Please design the rotor that turns anticlockwise, seen from above, on a 3.75 kg quadcopter. It has two blades. In hover it lifts 9.2 N at about 3,900 rpm, and at full power 18.4 N at about 5,500 rpm. The motor gives 0.25 N m continuously and 0.45 N m for seconds.

Datum: the rotor's axis and the flat disc, 48 mm across, on which the hub lies. A 4 mm shaft stands up through the middle and centres it. Two M3 screws, 15 mm either side of the axis along the blades, clamp the hub under a cap. Four claws of the cap reach down 3.8 mm beside the hub; they stand 19.4 mm apart, between 12.5 and 19.5 mm from the axis.

Neighbouring rotors turn 474 mm away, and their circles must stay 25 mm apart. The canopy rises past the blades; at the height of their tips it comes within about 216 mm of the axis, and they must clear it. 300 a year. Every copy must fly alike, and we cannot make carbon parts.

Hover time depends on swept area, so I make the rotor 408 mm across; the circles then stay 66 mm apart. The tips pass the canopy at 216 − 204 = 12 mm, so it is the canopy that limits the diameter, not the next rotor. Copies must match, and 300 a year can carry a simple mould, so it is injection moulded in glass-filled nylon.

The blade is widest, 41.5 mm, at 72 mm from the axis. Its pitch is 17.5° there and falls to 7.5° at the tip, because the blade's speed grows with radius: at 5,500 rpm the tip runs at 576 × 0.204 = 117 m/s. Thickness goes from 3.6 mm at the root to 1.1 mm at the tip, which puts material where bending is greatest.

The section has a flat underside. Both edges keep a land 0.8 mm high, along which the two mould halves part, so no slides are needed. The hub is 46 × 19 × 4.2 mm with 1° of draft. It fits between the claws and stands 0.4 mm higher than they reach, so the cap clamps it. A 4.04 mm bore centres it on the shaft, with 3.2 mm holes for the screws.

The model, in FreeCAD:

```python
"""Right hand rotor."""

import math
import FreeCAD as App
import Part
from FreeCAD import Vector

REAMED_PLAY = 0.04  # on the diameter of a pilot or a pin in a reamed hole
SHAFT_D = 4
ROTOR_HUB = (46, 19, 4.2)
ROTOR_SCREW_X = 15
BLADE_EDGE = 0.8
ROTOR_BORE = SHAFT_D + REAMED_PLAY
BLADE = [(20, 9, -9, 3.6, 0, 0.2), (27, 9.3, -9.3, 3.6, 2, 0.3), (36, 11, -10, 3.5, 8, 0.9), (47, 15, -13, 3.4, 14, 1.7), (58, 18.5, -18, 3.3, 17, 2.2),
         (72, 19.5, -22, 3.1, 17.5, 2.5), (90, 18.5, -21, 2.9, 15.6, 3), (110, 17, -18, 2.6, 13.4, 3.3), (130, 15.5, -15.5, 2.3, 11.5, 3.6), (150, 13.5, -13, 2, 10, 4),
         (168, 11.5, -10.5, 1.8, 9, 4.3), (183, 8.5, -8, 1.6, 8.3, 4.6), (194, 5.5, -5.5, 1.4, 7.8, 4.8), (200, 3, -3.7, 1.2, 7.6, 4.9), (204, 0.5, -2.2, 1.1, 7.5, 5)]
AIRFOIL = [(0.08, 0.55), (0.3, 1), (0.55, 0.8), (0.8, 0.4)]  # share of the chord from the leading edge, share of the thickness above the land


def blade_section(hand, r, lead, trail, thick, pitch, rise):
    """A flat-bottomed airfoil with a narrow land at both edges, where the mould parts."""
    slope = math.tan(math.radians(pitch))
    spot = lambda y, up: Vector(r, hand * y, rise + slope * y + up)
    back = [spot(lead + (trail - lead) * share, BLADE_EDGE + (thick - BLADE_EDGE) * full) for share, full in AIRFOIL]
    corners = [spot(trail, BLADE_EDGE), spot(trail, 0), spot(lead, 0), spot(lead, BLADE_EDGE)]
    upper = Part.BSplineCurve()
    upper.interpolate(Points=[corners[3], *back, corners[0]], Parameters=[0, 0.14, 0.35, 0.58, 0.81, 1])
    return Part.Wire([upper.toShape(), *[Part.makeLine(a, b) for a, b in zip(corners, corners[1:])]])


def rounded_rectangle(length, width, radius, z):
    """A centred rectangle with round corners, at height z."""
    x, y = length / 2, width / 2
    cx, cy = x - radius, y - radius
    up = Vector(0, 0, 1)
    return Part.Wire([
        Part.makeLine(Vector(x, -cy, z), Vector(x, cy, z)),
        Part.makeCircle(radius, Vector(cx, cy, z), up, 0, 90),
        Part.makeLine(Vector(cx, y, z), Vector(-cx, y, z)),
        Part.makeCircle(radius, Vector(-cx, cy, z), up, 90, 180),
        Part.makeLine(Vector(-x, cy, z), Vector(-x, -cy, z)),
        Part.makeCircle(radius, Vector(-cx, -cy, z), up, 180, 270),
        Part.makeLine(Vector(-cx, -y, z), Vector(cx, -y, z)),
        Part.makeCircle(radius, Vector(cx, -cy, z), up, 270, 360),
    ])


hand = 1
bore = ROTOR_BORE

sections = [blade_section(hand, *row) for row in BLADE]
blade = Part.makeLoft(sections, True, False, False, 8)

length, width, height = ROTOR_HUB
inset = height * math.tan(math.radians(1))
hub = Part.makeLoft([rounded_rectangle(length, width, 2, 0),
                     rounded_rectangle(length - 2 * inset, width - 2 * inset, 2 - inset, height)], True, True)
part = hub.fuse([blade, blade.rotated(Vector(0, 0, 0), Vector(0, 0, 1), 180)]).removeSplitter()

holes = [Part.makeCylinder(3.2 / 2, 20, Vector(x, 0, -10)) for x in (-ROTOR_SCREW_X, ROTOR_SCREW_X)]
if bore:
    holes.append(Part.makeCylinder(bore / 2, 20, Vector(0, 0, -10)))

result = part.cut(holes)
Part.show(result)
```
